Top bar of a welded frame that holds a robot's operating head. Datum: the middle of the bar's top face, mm.

Below it stand two uprights of tube, 41.3 wide and 28.6 deep, centred at ±159.4, and a post 31.8 wide at the middle. All end 41.3 below the datum. The frame's outer sides are at ±180. Rolled strips 3 mm thick will close its upper corners: outside radius 30, flush with top and sides, reaching in to ±138.7 and down to the uprights.

The head's thin floor lies flat on the bar and is held by M4 screws at ±35 and ±85 on the centreline. A 20 mm conduit runs down through the middle into the post. People push the bar forward with 130 N. We build 600 frames a year.

The uprights fix the depth, so I take the same stock tube, 41.3 by 28.6 mm with a 1.9 mm wall, in S235 that welds to them. A push of 130 N in the middle, ignoring the post, gives 130 × 319 / 4 = 10.4 N·m. That is about 5 MPa, so the wall is chosen for welding and threads.

After sawing, each end is milled back by the strip's 3.04 mm: straight along the top from ±138.7, then round an arc of 27 mm to the end face at ±177. The cut opens the tube there, and the strip closes it again.

A 1.9 mm wall holds under three turns of M4, so the head's screws get blind rivet nuts in 6 mm holes. These are countersunk to 8 mm, because a raised nut would hold the head's floor off the bar. A 20 mm hole through both walls takes the conduit.

The model, in OpenSCAD:

```openscad
// Crossbar. The origin is the middle of the tube, 20.6 below the datum on its top face; z points up, and +x is the robot's left.

$fn = 96;
eps = 0.01;

PLATE = 3.04;
RIVET_NUT = 6;  // hole for an M4 countersunk blind rivet nut, whose head is 2 wider

SIDE = 180;
TUBE_W = 41.275;
TUBE_D = 28.575;
TUBE_WALL = 1.9;
TUBE_R = 2.5;
FRAME_R = 30;
HEAD_SCREWS = both([[35, 0], [85, 0]]);
FRAME_CABLE = 20;

// The spots and their mirror images across the robot's middle.
function both(spots) = [for (p = spots, s = [1, -1]) [s * p[0], p[1]]];

// Rectangle of half sizes hx, hy with round corners.
module rounded(hx, hy, r) {
    offset(r = r)
        square([2 * (hx - r), 2 * (hy - r)], center = true);
}

// A tube along x, centred on the origin.
module tube(w, h, length) {
    rotate([90, 0, 90])
        linear_extrude(length, center = true)
            difference() {
                rounded(w / 2, h / 2, TUBE_R);
                rounded(w / 2 - TUBE_WALL, h / 2 - TUBE_WALL, TUBE_R - TUBE_WALL);
            }
}

module rivet_nut_seats(spots) {
    r = RIVET_NUT / 2;
    for (p = spots)
        translate([p[0], p[1], TUBE_W / 2]) {
            translate([0, 0, -TUBE_WALL - 1])
                cylinder(r = r, h = TUBE_WALL + 1 + eps);
            translate([0, 0, -1])
                cylinder(r1 = r, r2 = r + 1 + eps, h = 1 + eps);
        }
}

// What the corner cap leaves of the crossbar's left end, from below to above.
function crossbar_end() =
    let (x = SIDE - PLATE, z = TUBE_W / 2, start = SIDE - TUBE_W, r = FRAME_R - PLATE, steps = 48)
    concat(
        [[x, -z - eps]],
        [for (i = [0:steps])
            let (a = 90 * i / steps)
            [x - r + r * cos(a), z - PLATE - r + r * sin(a)]],
        [[start, z - PLATE], [start, z + eps]]
    );

end = crossbar_end();

difference() {
    intersection() {
        tube(TUBE_D, TUBE_W, 2 * SIDE);
        rotate([90, 0, 0])
            linear_extrude(2 * TUBE_D, center = true)
                polygon(concat(end, [for (i = [len(end) - 1:-1:0]) [-end[i][0], end[i][1]]]));
    }
    cylinder(d = FRAME_CABLE, h = 2 * TUBE_W, center = true);
    rivet_nut_seats(HEAD_SCREWS);
}
```
